Empty 8 mm carrier tapes hang side by side, 16 mm apart, in front of a fixed blade. A sliding carrier pushes moving blades across to cut them.

- One blade serves 25 tapes, so it must cut over 392 mm.
- Datum is the fixed blade's edge and top face. With the carrier drawn back, its front face is 51 mm from that edge; the carrier is 30 mm deep and moves 25 mm.
- The carrier holds the blade at 1 degree to the fixed edge, turned about the carrier's middle, with its underside 0.05 to 0.15 mm above the fixed blade, as the carrier's play in its guides allows.
- The tapes need a gap of at least 15 mm in front of the fixed edge at rest.
- A tape guide lies 6 mm above the fixed blade's top face, and the blade passes under it.
- Cutting 25 tapes takes about 225 N.
- 1,200 a year.

The edge must leave the gap open at rest and still pass the fixed edge at full stroke. An overhang of 31 mm in front of the carrier does both. At 1 degree the ends lie 3.5 mm ahead and behind, so the leading end leaves 16.5 mm at rest, and the trailing end passes the fixed edge by 1.5 mm.

The blade is 396 mm long and 60 wide, sawn from O1 flat stock, drilled, hardened and then ground. Grinding after hardening matters because the underside runs within 0.15 mm of the other blade. It takes the 5 mm stock to 4.8, which passes under the guide with at least 1.05 mm to spare. The 30 degree bevel is on top, so the cutting edge lies in the flat ground underside. Three 5.5 mm holes, 150 apart, take M5 screws into the carrier.

The model, in build123d:

```python
"""Moving blade, with the carrier drawn back, and before its turn of 1 degree.
x = 0 is the blade's middle; the fixed blade's edge is at y = -332, and its top face at z = 739.4."""

from math import acos, radians, sin, tan
from build123d import *

CLEAR = {3: 3.4, 4: 4.5, 5: 5.5, 6: 6.6, 8: 9, 10: 11, 12: 13.5}  # ISO 273


def grid(us, vs):
    return [(u, v) for u in us for v in vs]


def both(v, about=0):
    return (about - v, about + v)


def row(count, pitch, about=0):
    return [about + pitch * (k - (count - 1) / 2) for k in range(count)]


def middle(span):
    return (span[0] + span[1]) / 2


GROUND = 0.4  # what grinding takes off the machine's base, and off the 12 mm bed under the fixed blade and the carrier
BASE_Z = (696 + GROUND, 716)
BASE_TOP = BASE_Z[1]
CUTTER_Z = BASE_TOP + 12 - GROUND
CUT_Y = -332
BLADE_GROUND = 0.2  # off the blades' flat stock, 12 and 5 thick
SHEAR_Z = CUTTER_Z + 12 - BLADE_GROUND
CARRIER_Y = (-413, -383)
MOVING_HALF = 198
MOVING_BLADE_SCREWS = grid(row(3, 150), [middle(CARRIER_Y)])
CUT = Mode.SUBTRACT
LOOK = {"+Z": Rot(0, 0, 0), "-Z": Rot(180, 0, 0), "+X": Rot(0, 90, 0), "-X": Rot(0, -90, 0), "+Y": Rot(-90, 0, 0), "-Y": Rot(90, 0, 0)}


def point(axis, at, uv):
    return {"X": (at, uv[0], uv[1]), "Y": (uv[0], at, uv[1]), "Z": (uv[0], uv[1], at)}[axis]


def spots(way, at, points, frames=(Location(),)):
    """Places on the face at `at` that looks along `way`, once in each frame."""
    return [f * Pos(*point(way[1], at, p)) * LOOK[way] for f in frames for p in points]


def outline(corners):
    """A sketch through corners (u, v), or (u, v, radius) where one is rounded."""
    ends = []
    for before, corner, after in zip(corners[-1:] + corners[:-1], corners, corners[1:] + corners[:1]):
        at = Vector(*corner[:2])
        if len(corner) == 2:
            ends.append([at])
            continue
        back, on = (Vector(*before[:2]) - at).normalized(), (Vector(*after[:2]) - at).normalized()
        half, r = acos(back.dot(on)) / 2, corner[2]
        ends.append([at + back * (r / tan(half)), at + (back + on).normalized() * (r / sin(half) - r), at + on * (r / tan(half))])
    return chain(ends)


def chain(ends):
    """A sketch of points and three-point arcs, joined by lines."""
    edges = []
    for this, following in zip(ends, ends[1:] + ends[:1]):
        if len(this) == 3:
            edges.append(Edge.make_three_point_arc(*this))
        if (Vector(this[-1]) - Vector(following[0])).length > 1e-6:
            edges.append(Edge.make_line(this[-1], following[0]))
    return Sketch([Face(Wire(edges))])


def prism(axis, span, *sections, mode=Mode.ADD):
    """Extrudes outlines or sketches along an axis, over a span."""
    base = {"X": Plane.YZ.offset(span[0]), "Y": Plane.XZ.offset(-span[0]), "Z": Plane.XY.offset(span[0])}[axis]
    faces = [base * f for s in sections for f in (outline(s) if isinstance(s, list) else s).faces()]
    extrude(faces, amount=span[1] - span[0], dir=point(axis, 1, (0, 0)), mode=mode)


def rounds(axis, span, points, d, mode=Mode.ADD):
    with Locations(*spots("+" + axis, middle(span), points)):
        Cylinder(d / 2, abs(span[1] - span[0]), mode=mode)


def bore(axis, span, points, d):
    rounds(axis, span, points, d, CUT)


BLADE_EDGE, BLADE_W, BLADE_BEVEL, BLADE_T = CUT_Y - 20, 60, 30, 5 - BLADE_GROUND
SLIDE_PLAY, SHEAR_GAP = 0.05, 0.05  # the carrier is ground higher than the fixed blade by the gap, so the edges never meet
BLADE_Z = (SHEAR_Z + SLIDE_PLAY + SHEAR_GAP, SHEAR_Z + SLIDE_PLAY + SHEAR_GAP + BLADE_T)

back, heel = BLADE_EDGE - BLADE_W, BLADE_EDGE - BLADE_T / tan(radians(BLADE_BEVEL))
with BuildPart() as blade:
    prism("X", both(MOVING_HALF), [(back, BLADE_Z[0]), (BLADE_EDGE, BLADE_Z[0]), (heel, BLADE_Z[1]), (back, BLADE_Z[1])])
    bore("Z", BLADE_Z, MOVING_BLADE_SCREWS, CLEAR[5])

result = blade.part
```
